- Hinge for a small U-shaped brake lever inside a robot joint.
- Datum: the middle of the hinge. The lever's two arms have their outer faces at ±29 mm; two fixed ears stand just inside them, outer faces at ±27.1 mm. Arms and ears are 1.5 mm thick, with 3.2 mm holes in line.
- The lever swings about 4° each time the brake works, under less than 5 N.
- It must not wander sideways, and a fitter must be able to take it out again.
- Room along the hinge: 75 mm.
- Dry and closed in; no rust dust near the brake.
- 3,000 a year.

With less than 5 N on it, the axle is sized by handling and by the 3.2 mm holes, not by strength. Ground 3 mm bar of 303 stainless fits as it comes: its smooth surface is already the bearing, and the steel cuts cleanly and does not rust. The lathe only faces, chamfers and grooves it.

One straight axle runs through both arms and both ears, which keeps the two hinges in line. A snap clip at each end holds it and comes off with pliers; a riveted end would have to be drilled out.

The grooves are 2.3 mm across and 0.7 mm wide for 0.6 mm clips. Between the clips there are 58.6 mm for the lever's 58 mm, so they do not pinch it, and the axle has 0.6 mm of end play. What keeps the lever from wandering sideways is the ears: its arms' inner faces are at ±27.5 mm, which leaves 0.4 mm on each side, 0.8 mm in all. Outside each groove 1.2 mm of the axle remains as the clip's shoulder. The whole axle is 62.2 mm long, with 0.3 mm chamfers to find the holes.

CAD program (build123d, mm):

```python
"""Lever axle. z runs along the hinge from one tip of the axle; the middle of the hinge is at z = 31.1."""

from types import SimpleNamespace as Sizes
from build123d import *

BRAKE_T = 1.5
AXLE_D = 3
LEVER_HALF = 27.5
CLIP = Sizes(groove=2.3, outer=6, t=0.6, play=0.6)  # DIN 6799


def half_section(*points):
    """The sketch of a round piece, from its (radius, z) corners."""
    with BuildSketch(Plane.XZ) as sketch:
        Polygon(*points, align=None)
    return sketch.sketch


def ring_section(inner, outer, low, high):
    return half_section((inner, low), (outer, low), (outer, high), (inner, high))


AXLE_GROOVE = 1.2  # from the axle's tip
AXLE_GRIP = AXLE_GROOVE + CLIP.t + CLIP.play + 2 * (LEVER_HALF + BRAKE_T)


def lever_axle_contour():
    r = AXLE_D / 2
    return [(r - 0.3, 0), (r, 0.3), (r, AXLE_GRIP + AXLE_GROOVE + CLIP.t - 0.3), (r - 0.3, AXLE_GRIP + AXLE_GROOVE + CLIP.t)]


def pin_section(contour):
    return half_section((0, 0), *contour, (0, contour[-1][1]))


with BuildPart() as axle:
    revolve(pin_section(lever_axle_contour()), Axis.Z)
    for z in (AXLE_GROOVE, AXLE_GRIP - 0.1):
        revolve(ring_section(CLIP.groove / 2, AXLE_D, z, z + CLIP.t + 0.1), Axis.Z, mode=Mode.SUBTRACT)

result = axle.part
```
